Needed: the floor of a robot chassis carrying 180 kg, 200 a year, dry indoors. Datum: body centre, X forward, Y left.

End plates' inner faces: X ±381. Side walls' outer faces: Y ±246. Scanners, radius 53, stand at (394,237) and (-394,-237).

Motors, 62 across, enter from below at (-38,±131). Their fittings reach 44 forward and 41 outward. In use each motor leans 10 forward.

Castor axes: (±305,±203). The front M12 stems rise into the floor and sway 6. The rear ones screw into bosses, 48 across, welded under the floor.

Springs press up with 430 N at (70,±210).

M4 threads: (70,±210), (-235±37,0), (-345,±47), (-205±72,170), (20±57,0), (-70,±25), (205±70,-115), (200±62,155), (315,-73±49), (280,40±32), (-235,-165±29), (-155,-165±29), (225±65,40±49.5). M4 clearance: (-166,±18). Clinched standoffs, 4.2: (195±45,40±30).

Cable bushes: 20 at (124,0); 16 at (±360,±127), (-146,±12), (-162,0).

This is a flat part with many holes, so I laser-cut it from S355 and weld the walls to it. The threads are tapped after welding, so that spatter cannot spoil them. The tap follows the laser's holes, so it cannot correct a shift from the heat: only the welding jig limits that. At 4 mm an M4 thread gets one diameter of engagement, and no nuts are needed underneath.

The plate is 762 x 492. Two opposite corners are cut off by 85 x 85, which puts the edge 63 from each scanner's axis and leaves 10 clear.

Each motor window is 98 x 78 with 12 mm corners. It is shifted 6 outward from the motor, because the fittings stick out on that side: 4 remain there and 5 in front as the drive is raised into place. Around the motor itself there are 18 fore and aft, of which the lean uses 10. On its inner side the shift leaves only 2, the tightest gap, but the motor doesn't lean that way.

The castor holes are 28, so a front stem that sways 6 keeps about 2 clear.

The part in FreeCAD (millimetres):

```python
"""Floor plate."""

import FreeCAD as App
import Part
from FreeCAD import Vector

SIDES = (-1, 1)  # right, left
CLEAR = {3: 3.4, 4: 4.5, 5: 5.5, 6: 6.6, 8: 9.0, 10: 11.0, 12: 13.0}
STANDOFF_HOLE = 4.2
DRIVE_X = -38
CASTOR_X = 305
CASTOR_Y = 203
CASTORS = [(e * CASTOR_X, s * CASTOR_Y) for e in (1, -1) for s in SIDES]
PLATE = 4
FRAME_X, FRAME_Y, FRAME_CORNER = 385, 246, 85
INNER_X = FRAME_X - PLATE
CHARGE_LEADS_X = 124
SMALL_BUSH = (13, 16, 19, 5)
LARGE_BUSH = (17, 20, 23, 8)
STEM_HOLE = 28
SPRING_X = 70
SPRING_Y = 210
MOTOR_Y = 131
MOTOR_D = 62
PLUG_X = -175
PLUG_SCREWS = [(PLUG_X + 9, s * 18) for s in SIDES]
BATTERY_LEADS = [(PLUG_X + 29, 12), (PLUG_X + 29, -12), (PLUG_X + 13, 0)]  # plus, minus, data
SONAR_Y = 142
SONAR_Z = 173
BOARD_INSET = 5
LIGHT_BOARD, LIGHT_BOARD_AT = (100, 70), (195, 40)
CAGE = (170, 84, 44)
CAGE_AT = (225, 40)
CAGE_FLANGE = 14
UNITS = {
    "Charge diode": ((-235, 0), (60, 36, 24), (37, 0)),
    "Distribution block": ((-345, 0), (70, 80, 30), (0, 47)),
    "Converter": ((-205, 170), (130, 64, 36), (72, 0)),
    "Motor driver": ((20, 0), (100, 140, 28), (57, 0)),
    "Inertial sensor": ((-70, 0), (26, 36, 14), (0, 25)),
    "Computer": ((205, -115), (125, 160, 48), (70, 0)),
    "Safety controller": ((200, 155), (110, 84, 46), (62, 0)),
    "Router": ((315, -73), (60, 84, 25), (0, 49)),
    "Speaker": ((280, 40), (50, 50, 22), (0, 32)),
}
CONTACTORS, CONTACTOR_SCREW = [(-235, -165), (-155, -165)], 29


def corners(size, inset):
    return [(e * (size[0] / 2 - inset), s * (size[1] / 2 - inset)) for e in SIDES for s in SIDES]


def shifted(points, by):
    return [(x + by[0], y + by[1]) for x, y in points]


def holes(points, d, depth):
    return [Part.makeCylinder(d / 2, depth + 2, Vector(x, y, -1)) for x, y in points]


def window(x, y, length, width, radius, depth):
    box = Part.makeBox(length, width, depth + 2, Vector(x - length / 2, y - width / 2, -1))
    return box.makeFillet(radius, [e for e in box.Edges if e.BoundBox.ZLength > depth])


def chassis_plan(x=INNER_X, y=FRAME_Y, corner=FRAME_CORNER):
    """A rectangle less its two scanner corners."""
    half = [(x, -y), (x, y - corner), (x - corner, y)]
    points = [Vector(a, b, 0) for a, b in [*half, *((-a, -b) for a, b in half)]]
    return Part.Face(Part.makePolygon([*points, points[0]]))


def unit_screws(name):
    (x, y), _, (dx, dy) = UNITS[name]
    return [(x + s * dx, y + s * dy) for s in SIDES]


SPRINGS = [(SPRING_X, s * SPRING_Y) for s in SIDES]
CONTACTOR_SCREWS = [(x, y + s * CONTACTOR_SCREW) for x, y in CONTACTORS for s in SIDES]
UNIT_SCREWS = [*(p for name in UNITS for p in unit_screws(name)), *CONTACTOR_SCREWS]
CAGE_HOLES = [(e * (CAGE[0] / 2 - 20), s * (CAGE[1] + CAGE_FLANGE + 1) / 2) for e in SIDES for s in SIDES]
LIGHT_BOARD_POSTS = shifted(corners(LIGHT_BOARD, BOARD_INSET), LIGHT_BOARD_AT)
SONAR_LEAD = (360, SONAR_Y - 15, SONAR_Z - 3)
SONAR_RISERS = [(e * SONAR_LEAD[0], s * SONAR_LEAD[1]) for e in SIDES for s in SIDES]


def make_floor_plate():
    plate = chassis_plan().extrude(Vector(0, 0, PLATE))
    cuts = [window(DRIVE_X, s * (MOTOR_Y + 6), MOTOR_D + 36, MOTOR_D + 16, 12, PLATE) for s in SIDES]
    cuts += holes(CASTORS, STEM_HOLE, PLATE)
    cuts += holes([(CHARGE_LEADS_X, 0)], LARGE_BUSH[1], PLATE)
    cuts += holes(SONAR_RISERS + BATTERY_LEADS, SMALL_BUSH[1], PLATE)
    cuts += holes(PLUG_SCREWS, CLEAR[4], PLATE)
    cuts += holes(UNIT_SCREWS + SPRINGS + shifted(CAGE_HOLES, CAGE_AT), 4, PLATE)
    cuts += holes(LIGHT_BOARD_POSTS, STANDOFF_HOLE, PLATE)
    return plate.cut(cuts)


result = make_floor_plate()
Part.show(result)
```
